Four of these fix a gantry's two base rails to a bench. Datum: the underside and centreline of the rail's profile.

The profile is 40 mm wide and has M4 square nuts, 2.2 mm thick, in two slots at ±15 mm behind 1.6 mm lips. The nuts can slide along. A motor plate at the profile's end reaches down to the datum level and must not touch the bench. A carriage 48 mm wide runs above, from 27 mm up. A cable chain lies on the bench from 43 mm beside the centreline.

The customer drills his bench for M5 and tightens from above with the rail in place. One foot sees up to 400 N down and 200 N up. Indoors, dry. Yearly quantity: 1,200.

The bench screws have to be reached from above past a 48 mm carriage, so they sit 28 mm out from the centreline. The foot becomes a plate 72 mm across the rail, ending 7 mm short of the chain, and 40 mm along it.

It is milled from 6 mm flat bar in 6061-T6 and anodised black. 6 mm lifts the motor plate off the bench and suits the M4 x 10 screws: 6 + 1.6 + 2.2 = 9.8 mm.

- Two M4 go up into the slot nuts. They are countersunk from below, so the foot lies flat.
- Four M5 holes on 25 x 56 mm have 9.5 mm spot faces, 3 mm deep, which leave 3 mm under the heads. The heads stand 2 mm proud and clear the profile's side by nearly 4 mm.

The model, in FreeCAD:

```python
"""Foot. z = 0 is its underside, on the bench; the profile's underside, the datum, lies at z = 6. The rail runs along x."""

import FreeCAD as App
import Part
from FreeCAD import Vector


def grid(along, across):
    """The four corners of a hole pattern."""
    return [(i * along / 2, j * across / 2) for i, j in ((-1, -1), (1, -1), (1, 1), (-1, 1))]


EDGE = 0.5
CLEAR = {3: 3.4, 4: 4.5, 5: 5.5}  # ISO 273 clearance holes
SINK = {4: (8, 4.5), 5: (9.5, 5.2)}  # counterbores for ISO 4762 heads: diameter, depth
COUNTERSINK = {3: 6.8, 4: 9}  # for ISO 10642 heads
SLOTS = (-15, 15)
FOOT_L = 40
FOOT_W = 72
FOOT_T = 6
FOOT_SPOT = 3
FOOT_HOLES, FOOT_SCREWS = grid(25, 56), [(0, y) for y in SLOTS]


def slab(length, width, radius, thickness):
    """A plate with both rims chamfered."""
    plate = Part.makeBox(length, width, thickness, Vector(-length / 2, -width / 2, 0))
    corners = [e for e in plate.Edges if e.BoundBox.ZLength > thickness / 2]
    plate = plate.makeFillet(radius, corners)
    rims = [e for e in plate.Edges if e.BoundBox.ZLength < thickness / 2]
    return plate.makeChamfer(EDGE, rims)


foot = slab(FOOT_L, FOOT_W, 3, FOOT_T)

for x, y in FOOT_HOLES:
    foot = foot.cut(Part.makeCylinder(CLEAR[5] / 2, FOOT_T, Vector(x, y, 0)))
    foot = foot.cut(Part.makeCylinder(SINK[5][0] / 2, FOOT_SPOT, Vector(x, y, FOOT_T - FOOT_SPOT)))

for x, y in FOOT_SCREWS:  # for ISO 10642 M4
    hole_radius, sink_radius = CLEAR[4] / 2, COUNTERSINK[4] / 2
    sink_depth = sink_radius - hole_radius  # 90 degree countersink
    foot = foot.cut(Part.makeCylinder(hole_radius, FOOT_T, Vector(x, y, 0)))
    foot = foot.cut(Part.makeCone(sink_radius, hole_radius, sink_depth, Vector(x, y, 0)))

result = foot
Part.show(result)
```
